- Housing of a small brushed motor: it holds the magnets and one rotor bearing, and returns the magnets' flux.
- Datum: the mounting face; distances run rearward.
- Gearbox plate: pilot bore 6.5 mm in front of the face; two M3 screws on a 17 mm circle, at −46° and 134°, enter by 2.0 mm.
- Rotor bearing: 5.04 mm outside, from −1.6 to 0.9 mm, pressed in.
- Two magnet arcs centred at 90° and 270°: 22.34 mm outside, from 3.4 to 21.4 mm. They are pushed in from the rear and need a positive stop.
- End cover: 23.25 mm disc, 0.8 mm thick, inner face at 28.7 mm; must not come off.
- An encoder stands on the rear rim at 30.8 mm.
- Stall torque 0.058 N m. Indoor air.
- 50,000 a year; the chassis bore is 28 mm.

The flux has to pass through the wall, so the can is steel, and 1 mm thick. I estimate 1.8 T in it; at 0.8 mm it would be 1.8 / 0.8 = 2.25 T, past saturation. Deep drawing gives cup and boss in one piece of DC01, which is then zinc-plated.

The boss is 6.45 mm outside and fits the pilot. Its 5 mm bore grips the bearing. A flat 1 mm front would hold only two turns of M3 thread, so the holes are plunged into collars 1.8 mm high.

Four dents, two per magnet, stand 0.6 mm into the bore at 3.4 mm. Each has a sheared flat edge toward the mouth, and the magnets stop there. They are lanced over a mandrel while the can is still empty.

At the rear the rim is opened to 23.3 mm and thinned to 0.5 mm. That leaves a ledge for the cover, and four tabs, 1.8 mm wide, that fold over it.

The part in FreeCAD (millimetres):

```python
"""Motor can."""

import math
import FreeCAD as App
import Part
from FreeCAD import Vector

BODY_D = 25
BOLT_R = 8.5  # motor screws
M3 = 3
MOTOR_SCREW_ANGLES = (-54, 126)
CAN_D, CAN_L, CAN_CORNER_R = 24.4, 30.8, 1.3
CAN_T, COVER_T = 1, 0.8  # the can's wall carries the magnets' flux at 1.8 T
BOSS_D, BOSS_H, BOSS_CORNER_R, BOSS_ROOT_R = 6.45, 1.7, 1.1, 0.2
COLLAR_D = 3.7
COLLAR_H = 1.8
DENT_ANGLES, DENT_Z, DENT_R, DENT_DEPTH = (62.5, 117.5, 242.5, 297.5), 3.4, 2.6, 0.6
RIM_D, RIM_DEPTH = 24.3, 2.1
RIM_BORE = 23.3
STAKE_ANGLES, STAKE_W = (36, 126, 216, 306), 1.8
BEARING_SEAT_D = 5
GEARBOX_ROLL = 13
MOTOR_ROLL = 21
CAN_SCREW_ANGLES = [angle + MOTOR_ROLL - GEARBOX_ROLL for angle in MOTOR_SCREW_ANGLES]


def polar(radius, degrees):
    return radius * math.cos(math.radians(degrees)), radius * math.sin(math.radians(degrees))


def around(radius, angles, z=0):
    """Places on a circle, each with its x pointing outward."""
    return [App.Placement(Vector(*polar(radius, angle), z), App.Rotation(Vector(0, 0, 1), angle)) for angle in angles]


def placed(shape, places):
    """A copy of the shape at each place."""
    return [shape.transformed(place.toMatrix()) for place in places]


def section(corners):
    """The half section of a round piece, from square corners (r, z) or (r, z, radius)."""
    points = [Vector(corner[0], 0, corner[1]) for corner in corners]
    edges = []
    last = points[-1]
    for i, corner in enumerate(corners):
        point = points[i]
        if len(corner) == 3:
            radius = corner[2]
            back = (points[i - 1] - point).normalize()
            ahead = (points[(i + 1) % len(points)] - point).normalize()
            start, end = point + back * radius, point + ahead * radius
            middle = point + (back + ahead) * (radius * (1 - math.sqrt(0.5)))
            edges.append(Part.LineSegment(last, start).toShape())
            edges.append(Part.Arc(start, middle, end).toShape())
            last = end
        else:
            edges.append(Part.LineSegment(last, point).toShape())
            last = point
    return Part.Face(Part.Wire(edges))


def turned(corners):
    return section(corners).revolve(Vector(0, 0, 0), Vector(0, 0, 1), 360)


def ring(d, bore, length, z=0):
    base = Vector(0, 0, z)
    return Part.makeCylinder(d / 2, length, base).cut(Part.makeCylinder(bore / 2, length, base))


def can_form(inset, length=CAN_L):
    """What the can's outside (inset 0) or its inside (inset CAN_T) encloses. The front face lies on z = 0."""
    wall, boss, top = CAN_D / 2 - inset, BOSS_D / 2 - inset, inset - BOSS_H
    return turned([(0, top), (boss, top, BOSS_CORNER_R - inset), (boss, inset, BOSS_ROOT_R + inset), (wall, inset, CAN_CORNER_R - inset), (wall, length), (0, length)])


def dents(radius):
    """Half balls at the four magnet stops; their flat sides look toward the can's mouth."""
    ball = Part.makeSphere(radius, Vector(0, 0, 0), Vector(0, 0, 1), -90, 0, 360)
    return placed(ball, around(CAN_D / 2 + DENT_R - DENT_DEPTH, DENT_ANGLES, DENT_Z))


def can_cup():
    """The can as drawn and machined."""
    can = can_form(0).cut(can_form(CAN_T))
    can = can.cut(Part.makeCylinder(BEARING_SEAT_D / 2, 2 * CAN_L, Vector(0, 0, -CAN_L / 2)))
    screws = around(BOLT_R, CAN_SCREW_ANGLES)
    can = can.fuse(placed(Part.makeCylinder(COLLAR_D / 2, COLLAR_H), screws)).removeSplitter()
    can = can.cut(placed(Part.makeCylinder(M3 / 2, COLLAR_H), screws))
    can = can.cut(Part.makeCylinder(RIM_BORE / 2, RIM_DEPTH, Vector(0, 0, CAN_L - RIM_DEPTH)))
    can = can.cut(ring(BODY_D, RIM_D, RIM_DEPTH, CAN_L - RIM_DEPTH))
    return can.removeSplitter()


rim_t, fold = (RIM_D - RIM_BORE) / 2, CAN_L - RIM_DEPTH + COVER_T
can = can_cup()
dent_form = can_form(CAN_T / 2)
can = can.fuse([ball.common(dent_form) for ball in dents(DENT_R + CAN_T)]).removeSplitter()
can = can.cut(dents(DENT_R))

notch = Part.makeBox(2 * rim_t, STAKE_W, RIM_DEPTH, Vector(-rim_t, -STAKE_W / 2, 0))
can = can.cut(placed(notch, around(RIM_D / 2 - rim_t / 2, STAKE_ANGLES, fold + rim_t)))

stake_l = CAN_L - fold - rim_t / 2
stake = Part.makeBox(stake_l, STAKE_W, rim_t, Vector(-stake_l, -STAKE_W / 2, 0))
can = can.fuse(placed(stake, around(RIM_D / 2 - rim_t / 2, STAKE_ANGLES, fold)))

result = can.removeSplitter()
Part.show(result)
```
